- Purpose: to cover the upper side of a robot's ankle drive and shield the two cable plugs that stand on it.
- Datum: the drive's axis, which lies across the foot. The drive is 58 mm across. A block holds it from below, up to 17 mm under the axis.
- Along the axis there is room from 24.5 mm on one side of the centre to 29 mm on the other.
- The plugs' socket points straight up to 35 mm above the axis, 21 mm to one side of the centre: left on one leg, right on the other. One cable comes from above, the other leaves toward the heel at about 54 mm height.
- The shank swings round the cowl, from 20° backward to 45° forward of upright. Anything within 66 mm of the axis clears its braces.
- Load: knocks and fingers only. Dry indoor use.
- 80 a year.

Nothing here carries load, so a 2 mm shell is enough. Its shape, a saddle with a hollow chimney, would need a mould with cores; printed in PA12 powder it needs no tool, and the black nylon is left unpainted.

The saddle has a radius of 29.1 mm, 0.1 mm over the drive's. It ends 17 mm below the axis, where the block begins, and wraps far enough past the middle that it cannot lift off.

The chimney rises to 60 mm. Its furthest corner stays within 62 mm of the axis, inside the 66 mm that the braces leave.

The shell is 49 mm long and open at both ends, so it slides on along the axis. There it is bonded to the drive's housing: loose, it could wander 4.5 mm and rub on the swinging shank. Cable notches are cut at both ends of the chimney's top and rear wall, though each ankle uses only one. That makes the cowl symmetrical, and the same piece fits left and right.

The notches cut the rear wall down to 48 mm and no further, so it shields the plugs from behind up to 13 mm over their socket; the cable leaves above that, at about 54 mm. Notches down to 34 mm, just under the top of the socket, would leave a gap 12.5 mm wide that a finger can enter. The top stays open there, because the plugs go in that way.

The part in CadQuery (millimetres):

```python
"""Ankle cowl. A saddle on the ankle drive, with a chimney round its plugs."""

import cadquery as cq

GAP = 0.5  # between links that turn on each other
FORK = 58  # inner width of the shank's fork, which holds the drive with its seat and gaps
SMALL_D = 58
SMALL_SEAT = 4
SMALL_OUT = SMALL_SEAT + GAP

r, half = SMALL_D / 2 + 0.1, FORK / 2 - SMALL_OUT

side = (
    cq.Sketch()
    .polygon([(-22, 0), (17, 0), (17, 50), (-2, 60), (-15, 60), (-22, 0)])
    .vertices(cq.selectors.BoxSelector((-3, 49, -1), (18, 61, 1)))
    .fillet(3)
    .reset()
    .vertices(cq.selectors.NearestToPointSelector((-15, 60, 0)))
    .fillet(6)
    .reset()
    .circle(r + 2)
    .clean()
    # inside corners, where the chimney meets the saddle
    .vertices(cq.selectors.BoxSelector((-21, 23, -1), (18, 28, 1)))
    .fillet(5)
    .reset()
    .wires()
    .offset(-2, mode="s")
    .reset()
    .push([(0, -17 - r)])
    .rect(4 * r, 2 * r, mode="s")
    .reset()
)

cowl = cq.Workplane("YZ").placeSketch(side).extrude(half, both=True)

# cable ways, from 48 up; the rear wall under them shields the plugs
ways = (
    cq.Workplane("XY", origin=(0, 5.5, 55))
    .pushPoints([(way * (half + 12) / 2, 0) for way in (1, -1)])
    .box(half - 12, 29, 14)
)

result = cowl.cut(ways)
```
